The rear wheels of a wooden toy car sit on a boxed leg that slopes up into the hull. This is the leg's upper plate. Datum: u up the slope from the axle, y from the car's middle.
- Two side plates, at y = ±54.5 to ±57.5, bring tabs at u = −10 to 4 and 20 to 32.
- A bulkhead at u = 10.8 to 13.8 brings tabs at y = ±12.5 to ±42.5.
- Four hull walls, at y = ±33 to ±36 and ±43.5 to ±46.5, grip the plate from u = 36 upward.
- Nine bumper fins, 3 mm thick and 13.1 mm apart about the middle, cross its lower end and reach up to u = −18.5.
- A battery box 52.6 mm wide and the floor under it cut through the plate's plane from u = 27 upward.
- The wheels' discs turn outside y = ±62.5.
- Bending moment at the walls: up to 0.68 N m.

Dry use, 10,000 a year.

Sixteen other pieces of wood meet this plate, all of them 3 mm thick. Plywood of the same thickness, laser-cut, takes them in plain slots, each 0.1 mm under size so that they hold by friction.

Closed slots take the side plates and the bulkhead, which are fitted square to the plate. The fins and the hull walls arrive along the slope, so their slots are open at the ends: 5.5 mm deep for the fins and 9 mm deep for the walls. The open slots have flared mouths to help the builder start them.

A bay 55 mm wide, from u = 20 to the upper end at 45, clears the battery box by 1.2 mm on each side. The strips left beside it are enough. The leg's bending moment of 0.68 N m, over the 33 mm between upper and lower plate, is only about 21 N. The lower part is 122 mm wide and stays 1.5 mm clear of the wheels' discs.

The part in build123d (millimetres):

```python
"""Rear leg top."""

import math
from build123d import *

T = 3  # plywood
FIT = 0.1  # slots are so much smaller than their tabs; T and the kerf are set to each batch of sheet
LEAD_IN = 0.5  # chamfer on the corners of tabs and the mouths of slots
LEG_Y = 54.5  # inside of the side plates
LEG_HALF = 61
LEG_TOE = -24
LEG_TOP_END = 45
LEG_TOP_LAP = 36
LEG_TOP_TABS = [(-10, 4), (20, 32)]
BULKHEAD_U, BULKHEAD_TAB = 10.8, (12.5, 42.5)
BOX_CUT = [((20, LEG_TOP_END), 27.5)]
FIN_PITCH = 13.1
FIN_Y = [k * FIN_PITCH for k in range(-4, 5)]
FIN_LAP = -18.5
WALL_Y = (33, 43.5)


def both(span):
    """A span and its mirror image."""
    return [(-span[1], -span[0]), span]


def ply(start):
    """The span that a sheet fills."""
    return (start, start + T)


def about(middle, width=T):
    return (middle - width / 2, middle + width / 2)


def tight(span):
    return (min(span) + FIT / 2, max(span) - FIT / 2)


def block(xs, ys, mode=Mode.ADD):
    with Locations((sum(xs) / 2, sum(ys) / 2)):
        return Rectangle(abs(xs[1] - xs[0]), abs(ys[1] - ys[0]), mode=mode)


def notch(xs, ys):
    return block(xs, ys, Mode.SUBTRACT)


def mortise(xs, ys):
    """A slot that grips a tab all round."""
    notch(tight(xs), tight(ys))


def lead_in(*spots):
    """Chamfers the plate's corners at these spots."""
    chamfer([corner for corner in vertices() if any(math.dist((corner.X, corner.Y), spot) < FIT for spot in spots)], LEAD_IN)


def ease(feature):
    """Gives a lead-in to each outer corner that a tab or an open slot has made."""
    plate, steps = face(), [end for edge in edges() if edge.length < LEAD_IN for end in edge.vertices()]
    outer = lambda corner: sum(plate.is_inside(Vector(corner) + polar(FIT, 30 * k + 7)) for k in range(12)) < 5
    lead_in(*[(corner.X, corner.Y) for corner in vertices() if feature.distance_to(corner) < 0.01 and corner not in steps and outer(corner)])


def lap(xs, ys):
    """An open slot with a flared mouth."""
    ease(notch(xs, ys))


def polar(radius, angle):
    return (radius * math.cos(math.radians(angle)), radius * math.sin(math.radians(angle)))


def leg_slots(end, start):
    """What both plates of a leg have: slots for the fins, the bulkhead and the main walls."""
    for y in FIN_Y:
        lap((LEG_TOE, FIN_LAP), tight(about(y)))
    for ys in both(BULKHEAD_TAB):
        mortise(ply(BULKHEAD_U), ys)
    for ys in both(ply(WALL_Y[0])) + both(ply(WALL_Y[1])):
        lap((start, end), tight(ys))


cuts = BOX_CUT

with BuildPart() as top:
    with BuildSketch():
        block((LEG_TOE, LEG_TOP_END - 4), (-LEG_HALF, LEG_HALF))
        block((0, LEG_TOP_END), (-LEG_Y - T, LEG_Y + T))
        leg_slots(LEG_TOP_END, LEG_TOP_LAP)
        for us in LEG_TOP_TABS:
            for ys in both(ply(LEG_Y)):
                mortise(us, ys)
        for us, half in cuts:
            notch(us, (-half, half))
    extrude(amount=T)

result = top.part
```
